- Keep rain and spray out of the joint between a drone's hub and its canopy.
- The hub's rim is a flat, closed line with 16 corners. From the centre, in mm: (±156, ±31), (±123, ±62), (±105, ±120), (±45, ±154).
- The rim's wall is 2.2 mm thick and the canopy's edge above it 2 mm. Both lie just inside that line.
- Hard stops elsewhere hold the two edges 2 mm apart.
- The canopy comes off for service, and the seal must stay on the hub.
- Low closing force: six M3 screws pull on a thin plastic cover.
- 3,000 a year, outdoors.

A soft seal suits this joint, because six small screws on a thin cover can't press a solid rubber ring evenly between them. Foam 3 mm thick fills the 2 mm gap at one third squeeze.

One closed ring, cut on a steel-rule die, has no butt joint to leak at any of the 16 corners. Self-adhesive sheet keeps it on the hub when the canopy is lifted.

The strip shows as a line in the open 2 mm gap. It is 4 mm wide and starts 0.1 mm inside the rim's outline, so it isn't laid over the rim's outer edge. That leaves about 1.9 mm beyond the hub's wall on the inside, and the canopy's edge still lands on foam if it sits slightly off centre.

The part in CadQuery (millimetres):

```python
"""Canopy gasket. Self-adhesive, on the hub's rim"""

import math
import cadquery as cq

GASKET_T = 3
HUB_R = 156
HUB_QUARTER = [(HUB_R, 31, 0), (123, 62, 0), (HUB_R, -31, 60), (HUB_R, 38, 60)]  # along an arm, beside it, that arm's angle
CANOPY_GASKET_W = 4


def swung(x, y, angle):
    c, s = math.cos(math.radians(angle)), math.sin(math.radians(angle))
    return x * c - y * s, x * s + y * c


def both_sides(half):
    """The whole outline from its right half, anticlockwise."""
    return [*half, *[(-x, y) for x, y in half[::-1] if x]]


def inset(outline, by):
    """An anticlockwise outline with every side moved inward."""
    moved = []
    for before, corner, after in zip([outline[-1], *outline], outline, [*outline[1:], outline[0]]):
        a, b = (cq.Vector(p[1] - q[1], q[0] - p[0]).normalized() for p, q in ((before, corner), (corner, after)))
        point = cq.Vector(*corner) + (a + b) * (by / (1 + a.dot(b)))
        moved.append((point.x, point.y))
    return moved


HUB_CORNERS = [swung(*corner) for corner in HUB_QUARTER]
HUB_OUTLINE = both_sides([(x, -y) for x, y in HUB_CORNERS[::-1]] + HUB_CORNERS)
CANOPY_GASKET = inset(HUB_OUTLINE, 0.1)

result = (
    cq.Workplane("XY")
    .polyline(CANOPY_GASKET)
    .close()
    .polyline(inset(CANOPY_GASKET, CANOPY_GASKET_W))
    .close()
    .extrude(GASKET_T)
)
```
